- Four of these carry a plate of motor drivers and power electronics above the floor of a sealed hull.
- The plate's underside must be 130 mm above the steel crossmembers that the pillars stand on.
- An M8 screw runs down through plate and pillar into the crossmember, and may clamp with 15 kN.
- Plate and equipment weigh about 3.5 kg in all; the vehicle shakes over kerbs.
- Motor cables pass close by, so no sharp edges.
- 800 a year.

The screw loads this part far more than the electronics do: 15 kN against a share of 3.5 kg. So it is sized as a clamped sleeve.

A tube of aluminium 6061, 16 mm outside with a 3.5 mm wall, has 137 mm² of section. Fifteen kilonewtons gives 109 MPa, less than half the alloy's yield. Its 9 mm bore lets an M8 screw through with 0.5 mm all round, and keeps the tube nearly centred on it.

Because the screw goes right through, the tube needs no threads of its own. It is sawn to 130 mm from stock. All four should come from one saw setting, as the plate rests on them together. Tumbling takes the burrs off, for the cables' sake and so that the ends sit flat.

CAD program (CadQuery, mm):

```python
"""Pillar."""

import cadquery as cq

PLATE = 6
FLOOR = 80
CROSSMEMBER = (40, 16)
PILLAR = (16, 3.5)
CROSSMEMBER_TOP = FLOOR + PLATE + CROSSMEMBER[1]
SHELF_Z = 232


def tube(d, wall, length):
    return cq.Workplane("XY").circle(d / 2).circle(d / 2 - wall).extrude(length)


result = tube(*PILLAR, SHELF_Z - CROSSMEMBER_TOP)
```
